A long arm, carrying a suction pad at its tip, is bolted to a cross arm and comes off for transport. One plate on the front and one on the back of the joint make the connection; design that plate. Datum: the cross arm's middle line, where it crosses the long arm's.

The cross arm is 70 mm wide and 50 mm deep, with a solid filler 20 mm wide along its middle line for bolts to pass through. The long arm begins 35 mm from the datum. It consists of two tubes, 25 mm wide with 20 mm between them, also 50 mm deep.

The pad sits up to 765 mm out and puts 1.4 kN on the arm, either square to the frame or across the arm in its plane. The joint must not rattle. Outdoor use. 320 a year.

Bolts can only pass through the filler, so both must lie on the cross arm's middle line. The plate is 5 mm S355, laser-cut to 137 x 70 mm, as wide as the arm. It reaches 105 mm out, which gives 70 mm of overlap to weld on the tubes, and 32 mm back past the bolts.

Play at the bolts would grow many times over at the pad. The two 13 mm holes are therefore reamed together with the cross arm, for fit bolts.

Square to the frame, the two plates work as a couple 55 mm apart: 1,070 N m makes 19.5 kN, or 89 MPa in the section through the holes. Across the arm it is harder. The holes are 46 mm apart, as far as the width allows with 5.5 mm left at the edges, and each bolt puts 11.7 kN on each plate. The section through the holes then sees about 260 MPa. That is below yield, but it is the joint's weak spot and needs a proof load.

CAD program (OpenSCAD, mm):

```openscad
// Fork plate.

$fn = 96;

fork_t = 5;
fork_w = 70;
fork_in = 32;
fork_out = 105;
fork_pitch = 46;
fork_fit = 13;
corner_r = 3;
sides = [-1, 1];
eps = 0.01;

fork_holes = [for (s = sides) s * fork_pitch / 2];

module rounded_rectangle(size, r) {
    offset(r = r)
        square([size[0] - 2 * r, size[1] - 2 * r], center = true);
}

module holes(d, points) {
    for (p = points)
        translate([p[0], p[1], -eps])
            cylinder(d = d, h = fork_t + 2 * eps);
}

difference() {
    linear_extrude(height = fork_t)
        translate([(fork_out - fork_in) / 2, 0])
            rounded_rectangle([fork_out + fork_in, fork_w], corner_r);
    holes(fork_fit, [for (v = fork_holes) [0, v]]);
}
```
